A robot waiter's left arm is a hollow show piece that seems to hold a tray but carries only its own weight; this is the half that faces the body, and 200 are needed a year. Taking the shoulder's axis on the arm's parting plane as origin, a flat disc, 132 mm across, bears on its inner face 19 mm from that plane, held by three M6 bolts on a 32 mm circle, with a 60 mm steel plate inside. The wrist is 200 mm ahead and 232 below, where one M5 screw from a bracket meets the inner face 16 mm from the plane and grips a tapped steel plate, 38 x 16 x 5 mm, bonded inside; the bracket's level slot, 8.5 mm long, takes up scatter. The outer half is bonded on along the plane over an inner rib, and guests see and touch the arm.

Since the arm carries no dishes, a 2 mm ABS skin is enough, and 200 a year suit vacuum forming in a hollow tool. It is trimmed along the parting, 0.1 mm short of the plane for the glue.

The arm hangs from the shoulder, bends at the elbow and runs forward to the wrist. It is 158 mm broad at the shoulder, to back the disc, and about 86 mm at the wrist. The section is a flattened oval, nearly flat on this inner side, so the disc and the wrist bracket find level seats. Walls lean out toward the parting so that the skin leaves its tool.

Three 6.6 mm holes take the shoulder bolts and one 5.5 mm hole the wrist screw. These are ordinary medium clearance holes. The bracket's slot lies level and absorbs the scatter that way, by (8.5 - 5) / 2 = 1.75 mm ahead or back. For height, the arm can be turned a little about the shoulder before its bolts are tightened. That also swings the wrist ahead or back, by 232 / 200 of its rise or fall, so the slot allows 1.75 x 200 / 232 = 1.5 mm up or down, and less where scatter has already used some of its length. The bolts, 16 mm from the axis, need 0.12 mm of their 0.3 mm of play for this.

CAD program (CadQuery, mm):

```python
"""Left arm inner."""

import math
import cadquery as cq

X = cq.Vector(1, 0, 0)
CLEAR = {3: 3.4, 4: 4.5, 5: 5.5, 6: 6.6, 8: 9}
THIN_WALL = 2
BOND = 0.1
DRAFT = 0.025  # 1.4 degrees at each shell's parting
SHOULDER = (262, -4, 1067)
ARM_ROWS = [(0, 0, 0, 79, 24, 19), (2, -45, 2, 74, 24, 19), (6, -100, 3, 61, 23, 19), (6, -150, -6, 53, 21, 19), (-12, -200, -35, 52, 21, 19),
            (-58, -234, -72, 50, 20, 18), (-125, -242, -91, 46, 20, 17), (-200, -238, -94, 43, 20, 16), (-272, -232, -95, 46, 20, 15)]
ARM_FULLNESS, ARM_INNER = (2.4, 4.5), ARM_ROWS[0][5]
ARM_BOLTS = 16
WRIST = (-200, 16, 1)  # where the bracket meets the forearm: y from the shoulder, inner depth, taper in degrees
HANGER_SCREWS = (690, 835)


def running(steps):
    """The distance covered at each point, from 0."""
    totals = [0]
    for step in steps:
        totals.append(totals[-1] + step)
    return totals


def interval(knots, s):
    """The index of the interval between knots that holds s."""
    return min(sum(knot <= s for knot in knots) - 1, len(knots) - 2)


def fair(rows, count):
    """Rows at even steps along a natural spline through the given ones."""
    steps = [math.dist(a, b) for a, b in zip(rows, rows[1:])]
    knots, n, columns = running(steps), len(rows), []
    for v in zip(*rows):
        ratio, bow, column = [0.0] * n, [0.0] * n, []
        for i in range(1, n - 1):
            pivot = 2 * (steps[i - 1] + steps[i]) - steps[i - 1] * ratio[i - 1]
            ratio[i] = steps[i] / pivot
            bow[i] = (6 * ((v[i + 1] - v[i]) / steps[i] - (v[i] - v[i - 1]) / steps[i - 1]) - steps[i - 1] * bow[i - 1]) / pivot
        for i in range(n - 2, 0, -1):
            bow[i] -= ratio[i] * bow[i + 1]
        for k in range(count):
            s = knots[-1] * k / (count - 1)
            i = interval(knots, s)
            t = (s - knots[i]) / steps[i]
            column.append(v[i] * (1 - t) + v[i + 1] * t + (((1 - t) ** 3 - (1 - t)) * bow[i] + (t ** 3 - t) * bow[i + 1]) * steps[i] ** 2 / 6)
        columns.append(column)
    return list(zip(*columns))


def on_oval(half, depth, angle):
    """The point of a row's outline at an angle: 0 is +x, 90 the front."""
    n = ARM_FULLNESS[1]
    c, s = math.cos(math.radians(angle)), math.sin(math.radians(angle))
    r = (abs(c) ** n + abs(s) ** n) ** (-1 / n)
    x, y = half * r * c, -depth * r * s
    return x * (1 - DRAFT * abs(y) / half), y


def oval(half, depth, span, count, fine=180):
    """Points at even steps along a row's outline."""
    angles = [span[0] + (span[1] - span[0]) * k / fine for k in range(fine + 1)]
    points = [on_oval(half, depth, a) for a in angles]
    run = running(math.dist(a, b) for a, b in zip(points, points[1:]))
    spots = [(interval(run, s), s) for s in (run[-1] * k / count for k in range(count + 1))]
    return [on_oval(half, depth, angles[i] + (angles[1] - angles[0]) * (s - run[i]) / (run[i + 1] - run[i])) for i, s in spots]


BACK = (180, 360)


def flattened(point, plane):
    return point - plane.zDir * (point - plane.origin).dot(plane.zDir)


def skin(rings, depth, parting):
    """The solid that lies so deep under the rings' surface, flat on its parting plane."""
    count, moved = len(rings[0]), []
    for i, ring in enumerate(rings):
        below, above = rings[max(i - 1, 0)], rings[min(i + 1, len(rings) - 1)]
        across = [ring[min(j + 1, count - 1)] - ring[max(j - 1, 0)] for j in range(count)]
        inner = [p - (above[j] - below[j]).cross(across[j]).normalized() * depth for j, p in enumerate(ring)]
        moved.append([flattened(inner[0], parting), *inner[1:-1], flattened(inner[-1], parting)])
    for i, inward in ((0, 1), (-1, -1)):
        a, b, c = rings[i][0], rings[i][count // 3], rings[i][2 * count // 3]
        normal = (c - a).cross(b - a).normalized()
        end = a + normal * (inward * depth)
        way = flattened(parting.origin + normal, parting) - parting.origin
        moved[i] = [p - way * ((p - end).dot(normal) / way.dot(normal)) for p in moved[i]]
    return cq.Solid.makeLoft([
        cq.Wire.assembleEdges([cq.Edge.makeSpline(r, parameters=list(range(count))), cq.Edge.makeLine(r[-1], r[0])])
        for r in moved
    ])


def shell(rings, wall, parting):
    """An even wall under the rings' surface, open at its parting plane."""
    faces, flats = [], []
    for depth in (0, wall):
        solid = cq.Workplane(obj=skin(rings, depth, parting))
        faces += solid.faces("not >X").vals()
        flats.append(solid.faces(">X").val())
    rim = flats[0].addHole(flats[1].outerWire())
    return cq.Solid.makeSolid(cq.Shell.makeShell([*faces, rim])).fix()


def arm_rings():
    """The inner half of an arm about its shoulder."""
    def dome(row, way):
        y, z, heading, half, *depths = row
        sines = [math.sin(math.radians(a)) for a in (20, 38, 53, 65, 75, 83)]
        return [(y + way * half * s * math.sin(math.radians(heading)), z - way * half * s * math.cos(math.radians(heading)), heading, half * math.sqrt(1 - s * s),
                 *(d * (1 - s ** n) ** (1 / n) for d, n in zip(depths, ARM_FULLNESS))) for s in sines]
    rings, rows = [], fair([*dome(ARM_ROWS[0], -1)[::-1], *ARM_ROWS, *dome(ARM_ROWS[-1], 1)], 64)
    for k, (y, z, heading, half, _, inner) in enumerate(rows):
        across = cq.Vector(0, math.cos(math.radians(heading)), math.sin(math.radians(heading)))
        lean = X.cross(across) * (2 * DRAFT * (2 * k / (len(rows) - 1) - 1))
        rings.append([cq.Vector(-v, y, z) + across * u + lean * abs(v) for u, v in oval(half, inner, BACK, 30)][::-1])
    return rings


ARM_PARTING = cq.Plane((-BOND, 0, 0), (0, 1, 0), (-1, 0, 0))
WRIST_FACE = cq.Plane((-WRIST[1], WRIST[0], HANGER_SCREWS[1] - SHOULDER[2]), (0, 0, 1), (-1, -math.tan(math.radians(WRIST[2])), 0))

ARM_HOLES = [(ARM_BOLTS * math.sin(math.radians(a)), -ARM_BOLTS * math.cos(math.radians(a))) for a in (0, 120, 240)]  # y, z


def make_left_arm_inner():
    bolts = (
        cq.Workplane("YZ", origin=(-ARM_INNER - 2 * THIN_WALL, 0, 0))
        .pushPoints(ARM_HOLES)
        .circle(CLEAR[6] / 2)
        .extrude(4 * THIN_WALL)
    )
    wrist = (
        cq.Workplane(WRIST_FACE)
        .workplane(offset=-2 * THIN_WALL)
        .circle(CLEAR[5] / 2)
        .extrude(4 * THIN_WALL)
    )
    return cq.Workplane(obj=shell(arm_rings(), THIN_WALL, ARM_PARTING)).cut(bolts).cut(wrist)


result = make_left_arm_inner()
```
